The shaft swings a crusher's jaw with a throw of 18 mm and carries a flywheel at each end; 20 a year, 220 rpm. Datum: mid-length; both ends alike.

- Jaw bearings on the eccentric: bore 280, from 400 to 580, fitted over the shaft's ends in one piece. A ring 30 wide, with room for a 25 fillet, sits inboard. They must come off by oil pressure.
- Frame bearings, centred at 779, on adapter sleeves for a 240 journal; spacer rings start at 645.
- Seal rings: on the eccentric from 580 to 645, and on 220 from a shoulder at 906 to the hubs.
- Flywheels on 220, hubs from 960 to 1,346, clamped at 1,226; keys 50 x 28 x 180 centred at 1,080, on the throw's side, which sets the wheels' counterweights opposite the throw.
- End plates: two M20 on a 90 circle.

Each jaw bearing presses down with 0.97 MN once a turn, when the throw points up, and 3.6 times that in a rare overload. Torque 4.6 kN m, peak 9.7.

Bending decides the material. Each side carries 0.97 MN x (779 - 490) mm, or 280 kN m. On the 280 mm seat that is 130 MPa, and about 470 in the overload. I use forged 42CrMo4 bar, quenched and tempered to 290 HB, turned about both axes and ground on the seats.

The jaw bearings must pass the journals. A 240 mm journal set off by 18 mm reaches 138 mm from the eccentric's axis, inside the seat's 140.

Between the bearings the body is 340 mm thick, which gives a shoulder for the inboard ring, with a 25 mm fillet where the moment is highest. The journals' roots have 15 mm fillets.

For removal, a 10 mm oil way runs in from each end to a groove 1 mm deep under the bearing. Its outlet is on the throw's side, which the load presses together instead of stretching. The shaft ends at 1,340 mm, 6 mm inside the hubs, so an end plate can pull on the hub.

The part in CadQuery (millimetres):

```python
"""Eccentric shaft."""

from math import cos, radians, sin, tan
import cadquery as cq

EDGE = 1
SIDES = FAR, NEAR = 1, -1
THROW = 18
BODY_D, WHEEL_SEAT_D = 340, 220
JAW_BEARING_BORE, JAW_BEARING_Y = 280, 400  # ISO 15, 24156
JOURNAL_D = 240
BAFFLE_T = 30
CRANK_FILLET = 25
SHAFT_FILLET = 15
SEAT_FILLET = 3
SHAFT_LEAD_IN = 4
CENTRE_HOLE = (10, 21.2, 20)  # DIN 332 A: pilot, mouth, depth
CRANK_Y = 645
JOURNAL_Y = 906
SHAFT_END = 1340
WHEEL_KEY = (50, 28, 17, 180)  # width, height, depth, length
KEY_Y = 1080
OIL_PORT = (14, 18, 10)  # thread, depth, way
OIL_WAY_R, OIL_GROOVE_Y, OIL_GROOVE, OIL_OUTLET = 70, 520, (16, 1), 8  # groove: radius, depth
SLIP = 0.1
KEY_GRIP = 0.03
BEARING_GRIP = 0.08
WHEEL_PLAY = 0.02
END_SCREW_R, END_SCREW_ANGLES = 45, (-22.5, 157.5)
END_TAP_DEPTH = 56


def polar(r, angle):
    return r * cos(radians(angle)), r * sin(radians(angle))


def to_axis(corners):
    return [(0, corners[0][1]), *corners, (0, corners[-1][1])]


def both_ends(half):
    return [(r, -z, *radius) for r, z, *radius in half[::-1]] + half


def turned(corners, y=0):
    """A piece turned about z through corners (r, z) or (r, z, radius), its axis at y."""
    piece = (
        cq.Workplane("XZ", origin=(0, y, 0))
        .polyline([c[:2] for c in to_axis(corners)])
        .close()
        .revolve(360, (0, 0, 0), (0, 1, 0))
    )
    for r, z, radius in (c for c in corners if len(c) == 3):
        piece = (
            piece.edges("%CIRCLE")
            .filter(lambda e: abs(e.radius() - r) < 1e-3 and abs(e.Center().z - z) < 1e-3)
            .fillet(radius)
        )
    return piece


CRANK_D, CRANK_SHOULDER = JAW_BEARING_BORE + BEARING_GRIP, JAW_BEARING_Y - BAFFLE_T
CRANK_HALF = [(BODY_D / 2, CRANK_SHOULDER - EDGE), (BODY_D / 2 - EDGE, CRANK_SHOULDER), (CRANK_D / 2, CRANK_SHOULDER, CRANK_FILLET),
              (CRANK_D / 2, CRANK_Y - SHAFT_LEAD_IN), (CRANK_D / 2 - EDGE, CRANK_Y), (CRANK_D / 2 - EDGE, SHAFT_END)]
SEAT_R = (WHEEL_SEAT_D - WHEEL_PLAY) / 2
JOURNAL_HALF = [(BODY_D / 2 + 2 * THROW, CRANK_Y), (JOURNAL_D / 2, CRANK_Y, SHAFT_FILLET), (JOURNAL_D / 2, JOURNAL_Y - SHAFT_LEAD_IN), (JOURNAL_D / 2 - EDGE, JOURNAL_Y),
                (SEAT_R, JOURNAL_Y, SEAT_FILLET), (SEAT_R, SHAFT_END - SHAFT_LEAD_IN), (SEAT_R - SHAFT_LEAD_IN, SHAFT_END)]


def centre_hole(side):
    pilot, mouth, depth = CENTRE_HOLE
    cone = (mouth - pilot) / 2 / tan(radians(30))
    return [(r, side * (SHAFT_END - deep)) for r, deep in ((mouth / 2, 0), (pilot / 2, cone), (pilot / 2, depth))]


port_thread, port_depth, port_way = OIL_PORT
OIL_OUTLET_L = THROW + CRANK_D / 2 - OIL_WAY_R
OIL_WAY_L = SHAFT_END - OIL_GROOVE_Y + port_way

groove_r, groove_depth = OIL_GROOVE
grooves = (
    cq.Workplane("XZ", origin=(0, THROW, 0))
    .pushPoints([(CRANK_D / 2 - groove_depth + groove_r, s * OIL_GROOVE_Y) for s in SIDES])
    .circle(groove_r)
    .revolve(360, (0, 0, 0), (0, 1, 0))
)
shaft = turned(both_ends(CRANK_HALF), THROW).cut(grooves).intersect(turned(both_ends(JOURNAL_HALF)))

# P9 keyways, on the +y side
key_width, key_height, key_depth, key_length = WHEEL_KEY
keyways = (
    cq.Workplane("XZ", origin=(0, WHEEL_SEAT_D / 2 - key_depth, 0))
    .pushPoints([(0, s * KEY_Y) for s in SIDES])
    .slot2D(key_length + SLIP, key_width - KEY_GRIP, 90)
    .extrude(-key_height)
)
shaft = shaft.cut(keyways)

for s in SIDES:
    end = cq.Workplane("XY", origin=(0, 0, s * SHAFT_END))
    end_screws = [polar(END_SCREW_R, s * a) for a in END_SCREW_ANGLES]
    shaft = (
        shaft.cut(turned(centre_hole(s)))
        .cut(end.pushPoints(end_screws).circle(20 / 2).extrude(-s * END_TAP_DEPTH))
        .cut(end.center(0, OIL_WAY_R).circle(port_thread / 2).extrude(-s * port_depth))
        .cut(end.center(0, OIL_WAY_R).circle(port_way / 2).extrude(-s * OIL_WAY_L))
    )

oil_outlets = (
    cq.Workplane("XZ", origin=(0, THROW + CRANK_D / 2, 0))
    .pushPoints([(0, s * OIL_GROOVE_Y) for s in SIDES])
    .circle(OIL_OUTLET / 2)
    .extrude(OIL_OUTLET_L)
)

result = shaft.cut(oil_outlets)
```
